- Job: the visible top of a laboratory rocker's housing. It sheds spills and carries the foot of a rubber bellows.
- Datum: the bellows' axis; x across, y to the rear.
- It lies in a recess of the plastic cover, 233.2 x 281.2 mm, corner radius 8.6 mm, 2 mm deep, and should end flush.
- Under its rim runs a foam frame, 229 x 277 mm outside and 5 mm wide, that pushes up with at most about 200 N in all.
- The cover has six holes for holding the rim down, at x = -100, 0, 100 and y = ±120. The top must stay unmarked there.
- The bellows seals on it at radii 87 and 103.5 mm. Eight 6 mm sleeves pass through at radius 95 mm, the first at 22.5°.
- The drive, up to 74 mm from the axis, must pass through when the cover is lifted.
- Wiped with 70% ethanol. 1,500 a year.

The deck has to stay flat between a foam seal and a bellows, so it is a plain 2 mm steel plate, as thick as the recess is deep. It is laser-cut from DC01 and powder coated against spills.

At 232 x 280 mm it leaves 0.6 mm all round in the recess. The 160 mm opening clears the drive by 6 mm and still leaves a 7 mm land inside the inner sealing line. Eight 6.6 mm holes pass the sleeves with 0.3 mm to spare all round.

There are no holes in the rim. Steel lets studs be welded to the underside at the six hold-down points, so the top stays closed and the foam cannot lift the corners.

CAD program (CadQuery, mm):

```python
"""Deck."""

import cadquery as cq

DECK_W, DECK_L, DECK_R, DECK_T, WELL_D = 232, 280, 8, 2, 160
DECK_HOLE = 6.6
RING_SCREW_R = 95
RING_STUDS = 8

result = (
    cq.Workplane("XY")
    .rect(DECK_W, DECK_L)
    .extrude(DECK_T)
    .edges("|Z")
    .fillet(DECK_R)
    .cut(cq.Workplane("XY").circle(WELL_D / 2).extrude(DECK_T))
    .cut(
        cq.Workplane("XY")
        .polarArray(RING_SCREW_R, 180 / RING_STUDS, 360, RING_STUDS)
        .circle(DECK_HOLE / 2)
        .extrude(DECK_T)
    )
)
```
